Motors are serviced through openings in the flat underside of a patrol robot's tub, 65 mm above wet roads, and each opening needs a removable cover that keeps out spray and lets out any water that still collects inside. The opening measures 180 × 124 mm with corners of radius 10; from its centre, M4 threads lie at (±80, ±69), (0, ±69) and (±97, 0), and a flat rubber gasket, 1 mm thick and 0.8 when squeezed, lies between. A push-in one-way drain valve needs a hole of 8 mm, the tub's underside is 156 mm wide, and 240 covers are needed a year.

The cover only has to squeeze a gasket and shed spray, so a flat plate is enough. It is laser-cut from 1.52 mm aluminium 5052, which costs little ground clearance and resists road water. Tumbling takes off the sharp edges before the powder coat.

At 208 × 152 it laps the opening by 14 mm all round. That puts every screw 7 mm from the edge, with gasket on both sides of it, and stays inside the tub's width. Eight clearance holes of 4.5 match the threads. No two neighbours are more than 80 mm apart, so the thin sheet can't bow far between them.

The drain's 8 mm hole sits in the centre, clear of the gasket. The plate is symmetrical both ways, so it can't be fitted the wrong way round.

The part in OpenSCAD (millimetres):

```openscad
// Belly cover.

$fn = 96;

BELLY_COVER = [208, 152];
BELLY_T = 1.52;
BELLY_SCREWS = [
    for (x = [-80, 0, 80], y = [-69, 69]) [x, y],
    [-97, 0],
    [97, 0]
];
DRAIN_D = 8; // a one-way valve in each belly cover, the tub's lowest place
CLEAR_M4 = 4.5; // clearance hole
CORNER_R = 10;

module rounded_rectangle(size, r) {
    offset(r = r)
        square([size.x - 2 * r, size.y - 2 * r], center = true);
}

module holes(points, d) {
    for (p = points)
        translate(p)
            circle(d = d);
}

linear_extrude(height = BELLY_T)
    difference() {
        rounded_rectangle(BELLY_COVER, CORNER_R);
        holes(BELLY_SCREWS, CLEAR_M4);
        holes([[0, 0]], DRAIN_D);
    }
```
